In a cargo drone, the rear motors' wires run along the top of the central beam. This part holds them down at one point.

- The beam has two flat flanges, 3 mm thick, with their tops level. Each reaches from 26 to 45 mm either side of the centre line. Between them the beam's top face lies 5 mm lower, and the wires rest on it.
- Each flange has a hole for a 3.5 mm tapping screw, 37 mm from the centre line. The 13 mm screws come from below.
- Two wire bundles, each 22 mm across, lie side by side, 12 mm either side of the centre. Their tops, and a thin lead between them, reach 18 mm above the flanges.
- Free height above the flanges is 30 mm.
- The wires push with about 20 N in a hard landing.
- They must not chafe.
- 60 are needed a year.

The wires need a bridge from flange to flange, loaded by only 20 N. At 60 a year a mould doesn't pay, so I sinter it in PA12.

The arch is 60 mm wide and 19 mm high, which clears the 18 mm wire tops by 1 mm: close enough to stop them from jumping about. Its upper corners are rounded at 8 mm. The crown above it is 4 mm thick and the whole bridge 23 mm high, inside the 30 mm allowed.

The wires, with 1 mm of play, would chafe on square edges. So the arch's edge is rounded at 2 mm on both faces, which leaves the crown 10 mm of flat underside between the roundings.

Each foot is 12 mm wide and ends 42 mm from the centre, so it stands fully on the flange. A 2.8 mm hole, 12 mm deep, takes the tapping screw. The screw has 10 mm left after the 3 mm flange, so it can't bottom. The part is 14 mm wide along the wires. The outer top corners, which carry nothing, are cut off by 9 mm.

CAD program (CadQuery, mm):

```python
"""Cable hanger. A bridge across the spine's flanges, which holds the wires down."""

import cadquery as cq

cable_hanger_size = (84, 14, 23)
cable_hanger_screw_x = 37
cable_hanger_arch = (60, 19)
cable_hanger_edge_r = 2  # the wires have play, and would chafe on a square edge

(length, width, height), (span, rise) = cable_hanger_size, cable_hanger_arch

arch = (
    cq.Workplane("XZ")
    .rect(span, 2 * rise)
    .extrude(width / 2, both=True)
    .edges("|Y")
    .fillet(8)
)
part = (
    cq.Workplane("XY")
    .box(length, width, height, centered=(True, True, False))
    .edges(">Z and |Y")
    .chamfer(9)
    .cut(arch)
)

# the rims of the arch on the two faces
rims = cq.selectors.BoxSelector((-span / 2 - 1, -width, -1), (span / 2 + 1, width, rise + 1))
part = part.faces("<Y or >Y").edges(rims).fillet(cable_hanger_edge_r)

screw_holes = (
    cq.Workplane("XY")
    .pushPoints([(-cable_hanger_screw_x, 0), (cable_hanger_screw_x, 0)])
    .circle(2.8 / 2)
    .extrude(12)
)

result = part.cut(screw_holes)
```
